This part is the front of a 3.25 kg floor robot that may meet a wall at 0.3 m/s. It must slide 4 mm aft and then pass the knock to the shell. From the robot's axis, X forward, heights from the floor:

- The shell's nose has a radius of 151 mm, and its roof is at 81 mm. On the roof lies a plate of 146 mm radius, up to 83 mm. Aft of X −9.5 the shell widens to a radius of 160 mm.
- Two fixed sleeves, 5 mm across, stand at X 112, Y ±73, with 2.4 mm of height free from 74.8 mm.
- Two sprung arms push forward on the inside, 40° either side of ahead, at 43 to 49 mm.
- An infrared unit, whose hood is glued into the bumper by a flange 48 mm wide and 1.2 mm thick with its back at X 154.2, looks ahead through 40 × 14 mm at 45 to 59 mm, and a wall sensor to the right through 18 × 9 mm at X 24, height 50.
- A 1 mm dark film, 29.5 mm high, and a rubber strip, 6.5 mm high, go on the outside.
- A rim is screwed on from below at 23 mm.

The lidar sees out above 86 mm. Yearly need: 60,000.

A knock brings 0.5 × 3.25 × 0.3² = 0.15 J, again and again, so I choose PC-ABS, which is tougher than plain ABS. It is injection moulded as a half ring with a 3 mm wall at the foot. The top rolls inward above the shell's roof and stays under 85 mm, below the lidar's sight. It covers the roof's edge at the sides, and straight ahead only when the bumper goes in.

Two tabs, 13 mm wide and 2 mm thick, carry slots of 5.5 × 10.5 mm on the sleeves. The slots' rear ends stop the bumper when it is out. Going in, two ribs at Y ±37 meet the shell after 4 mm, while the slots still have 1.5 mm left, so the tabs don't take a knock from straight ahead. In a knock off to one side the bumper turns, and its end, 6 mm ahead of the shell's wider part, can meet that as late as the rib meets the nose. The near tab, at Y 73 between the rib at 37 and the end at 157, is then in by 4 + (6 − 4) × (73 − 37) / (157 − 37) = 4.6 mm. A slot of 9.5 mm would end at 4.5 mm, and the tab would take the knock before the rib and the end do; at 10.5 mm it ends at 5.5 mm, which leaves 0.9 mm.

The grooves for film and strip leave at least 1.6 mm of wall. Their edges slope to release the slide that forms them; a second slide forms the wall sensor's opening. Six posts with 1.7 mm pilots take the rim's screws.

The model, in CadQuery:

```python
"""Bumper."""

import math
import cadquery as cq

RIGHT, LEFT = -1, 1
SIDES = (RIGHT, LEFT)
WALL = 2
DRAFT = 0.6  # degrees, on most moulded walls
LEAN = math.tan(math.radians(DRAFT))


def polar(r, angle, centre=(0, 0)):
    return centre[0] + r * math.cos(math.radians(angle)), centre[1] + r * math.sin(math.radians(angle))


SMALL_PILOT = 1.7
SMALL_BOSS = 4.6
SMALL_DEPTH = 5.5
BODY_R = 160
SEAM_Z = 23
TOP_Z = 81
NOSE_R, NOSE_Z = 151, 37.5  # wall behind the bumper, and its seam
BUMPER_X, BUMPER_END_X, BUMPER_TRAVEL = 2.5, -3.5, 4  # its centre stands ahead of the body's
BUMPER_INNER_R, BUMPER_LIP_R, BUMPER_TOP = 157, 148.5, 84
WINDOW_X = (12, 10)
WINDOW_Z = (37.5, 67)
WINDOW_R = 158.5
STRIP_Z = (27, 33.5)
STRIP_SEAT_R = 158.7
BEAD_X, BEAD_R, BEAD_Z, BEAD_END_X = 4.5, 160.2, 68.8, 9.5
RIM_SCREWS = [polar(156.3, a, (BUMPER_X, 0)) for a in (-86, -58, -22, 22, 58, 86)]
TAB_X, TAB_Y, TAB_W, TAB_Z = 112, 73, 13, 75  # slotted tabs
SLOT_SPARE = 1  # more length for the slots, as the bumper turns in a knock off to one side
BUMPER_RIB_Y = 37  # two ribs take a knock to the shell
EYE_W, EYE_Z = 40, (45, 59)  # opening for the dock receivers
EYE_BOARD_W = 48
HOOD_X = 154.2
HOOD_WALL = 1.2
WALL_SENSOR_AT, WALL_SENSOR_Z = (26, -140.3), 46


def block(x0, x1, y0, y1, z0, z1):
    return cq.Workplane("XY", origin=(x0, y0, z0)).box(x1 - x0, y1 - y0, z1 - z0, centered=False)


def flared(x0, x1, y0, y1, z0, z1):
    """A block that widens by the draft on its way up."""
    spread = (z1 - z0) * LEAN
    along_y = (
        cq.Workplane("XZ")
        .polyline([(x0, z0), (x1, z0), (x1 + spread, z1), (x0 - spread, z1)])
        .close()
        .extrude(200, both=True)
    )
    along_x = (
        cq.Workplane("YZ")
        .polyline([(y0, z0), (y1, z0), (y1 + spread, z1), (y0 - spread, z1)])
        .close()
        .extrude(200)
    )
    return along_y.intersect(along_x)


def turned(*profile, at=(0, 0)):
    """A profile of (radius, height) revolved about Z; a third number rounds that corner, but not the first."""
    outline = cq.Workplane("XZ").moveTo(*profile[0])
    for k, p in enumerate(profile[1:], 1):
        if len(p) == 2:
            outline = outline.lineTo(*p)
            continue
        here = cq.Vector(*p[:2])
        a, b = ((cq.Vector(*q[:2]) - here).normalized() for q in (profile[k - 1], profile[(k + 1) % len(profile)]))
        half = a.getAngle(b) / 2
        reach = p[2] / math.tan(half)
        start, end = here + a * reach, here + b * reach
        middle = here + (a + b).normalized() * (p[2] * (1 / math.sin(half) - 1))
        outline = outline.lineTo(start.x, start.y).threePointArc((middle.x, middle.y), (end.x, end.y))
    return outline.close().revolve(360, (0, 0, 0), (0, 1, 0)).translate((at[0], at[1], 0))


def wall_r(z):
    return BODY_R - (z - SEAM_Z) * LEAN


def window_x(z):
    """Where the window and the strip end."""
    (low, high), (x_low, x_high) = WINDOW_Z, WINDOW_X
    return x_low + (z - low) * (x_high - x_low) / (high - low)


def ahead_of_ends():
    return (
        cq.Workplane("XZ")
        .polyline([(window_x(0), 0), (180, 0), (180, 90), (window_x(90), 90)])
        .close()
        .extrude(180, both=True)
    )


def bumper_band(r, z0, z1, slope=0.5):
    """A band to cut from the bumper's front, r at its floor; its edges slope to let the slide out."""
    band = turned((r, z0), (r + 5, z0 - 5 * slope), (r + 5, z1 + 5 * slope), (r, z1), at=(BUMPER_X, 0))
    return band.intersect(ahead_of_ends())


def eye_opening(x0=150, x1=170):
    return block(x0, x1, -EYE_W / 2, EYE_W / 2, *EYE_Z).edges("|X").fillet(2)


def wall_sensor_opening(y0=-170, y1=-150):
    x, z = WALL_SENSOR_AT[0] - 2, WALL_SENSOR_Z + 4
    return block(x - 9, x + 9, y0, y1, z - 4.5, z + 4.5).edges("|Y").fillet(2)


def bumper_inner_r(z):
    return BUMPER_INNER_R - (z - SEAM_Z) * LEAN


def bumper_half():
    half = [(BUMPER_END_X, BODY_R - 0.8), (BUMPER_END_X + 30, BODY_R + 9.2), (180, BODY_R + 9.2)]  # the ends are bevelled
    return (
        cq.Workplane("XY", origin=(0, 0, SEAM_Z - 1))
        .polyline([(x, -y) for x, y in half] + half[::-1])
        .close()
        .extrude(BUMPER_TOP - SEAM_Z + 2, taper=0.55)
    )


centre = (BUMPER_X, 0)
bumper = turned(
    (BUMPER_INNER_R, SEAM_Z), (BODY_R, SEAM_Z), (wall_r(78), 78, 6), (155, BUMPER_TOP + 0.6, 3),
    (BUMPER_LIP_R, TOP_Z + 1.5), (BUMPER_LIP_R, TOP_Z + 0.2), (154, TOP_Z + 0.8, 2), (bumper_inner_r(77), 77, 4),
    at=centre,
).intersect(bumper_half())

# posts for the rim's screws, stop ribs, seats for the infrared hood, and the slotted tabs
inside = turned((0, SEAM_Z), (BODY_R - 1, SEAM_Z), (BODY_R - 1.5, 78, 4), (154.5, TOP_Z + 2), (0, TOP_Z + 2), at=centre)
post_r, post_top = (SMALL_BOSS - 0.2) / 2, TOP_Z + 1.2
post_foot = post_r + (post_top - SEAM_Z) * math.tan(math.radians(0.55))
for at in RIM_SCREWS:
    post = turned((0, SEAM_Z), (post_r, SEAM_Z), (post_foot, post_top), (0, post_top), at=at)
    bumper = bumper.union(post.intersect(inside))

nose = turned((0, NOSE_Z), (NOSE_R, NOSE_Z), (NOSE_R - 0.4, 75), (NOSE_R - 0.5, BUMPER_TOP), (0, BUMPER_TOP), at=(BUMPER_TRAVEL, 0))
for side in SIDES:
    y = side * BUMPER_RIB_Y
    rib = flared(NOSE_R - 10, NOSE_R + 10, y - 0.6, y + 0.6, EYE_Z[0], TOP_Z + 1.8)
    bumper = bumper.union(rib.intersect(inside).cut(nose))

for side in SIDES:
    edge, y = side * EYE_BOARD_W / 2, side * TAB_Y
    seat = flared(HOOD_X, HOOD_X + 4.2, *sorted((edge - side * 2, edge + side * 1.6)), EYE_Z[0], TOP_Z + 1.8)
    strip = block(TAB_X - 6, 160, y - TAB_W / 2, y + TAB_W / 2, TAB_Z, TAB_Z + WALL).intersect(
        cq.Workplane("XY", origin=(*centre, 70)).circle(BUMPER_LIP_R + 1).extrude(10)
    )
    web = turned(
        (BUMPER_LIP_R - 0.2, TAB_Z), (BUMPER_LIP_R + 1.7, TAB_Z),
        (BUMPER_LIP_R + 1.8, TOP_Z + 1.2), (BUMPER_LIP_R - 0.1, TOP_Z + 1.2),
        at=centre,
    ).intersect(block(TAB_X, 160, y - TAB_W / 2 + 0.1, y + TAB_W / 2 - 0.1, TAB_Z, TOP_Z + 2))
    slot_travel = BUMPER_TRAVEL + SLOT_SPARE
    slot = (
        cq.Workplane("XY", origin=(TAB_X + 0.25 + slot_travel / 2, y, TAB_Z))
        .slot2D(slot_travel + 5.5, 5.5)
        .extrude(WALL)
    )
    bumper = bumper.union(seat.intersect(inside)).union(strip).union(web).cut(slot)

bumper = (
    bumper
    .cut(block(HOOD_X - 1, HOOD_X + HOOD_WALL, -EYE_BOARD_W / 2 - 0.1, EYE_BOARD_W / 2 + 0.1, EYE_Z[0] - 1, EYE_Z[1]))
    .cut(bumper_band(WINDOW_R, *WINDOW_Z, 0.25))
    .cut(bumper_band(STRIP_SEAT_R, STRIP_Z[0] + 0.4, STRIP_Z[1] - 0.4))
    .cut(eye_opening(HOOD_X))
    .cut(wall_sensor_opening())
)

# straight holes for the rim's screws, with a lead-in at the mouth
pilot_r, pilot_end = SMALL_PILOT / 2, SEAM_Z + SMALL_DEPTH + 0.5
for at in RIM_SCREWS:
    bumper = bumper.cut(
        turned((0, SEAM_Z), (pilot_r + 0.3, SEAM_Z), (pilot_r, SEAM_Z + 0.3), (pilot_r, pilot_end), (0, pilot_end), at=at)
    )

bead = (
    turned(
        (BEAD_R - 4.4, WINDOW_Z[1] + 0.4), (BEAD_R - 1.6, WINDOW_Z[1] + 0.4), (BEAD_R + 0.4, BEAD_Z, 1.2),
        (BEAD_R - 2, BEAD_Z + 3.2), (BEAD_R - 4.4, BEAD_Z + 6.5),
        at=(BEAD_X, 0),
    )
    .cut(cq.Workplane("XY", origin=(*centre, 60)).circle(WINDOW_R).extrude(20))
    .intersect(block(BEAD_END_X, 170, -170, 170, 0, 90))
)

result = bumper.union(bead)
```
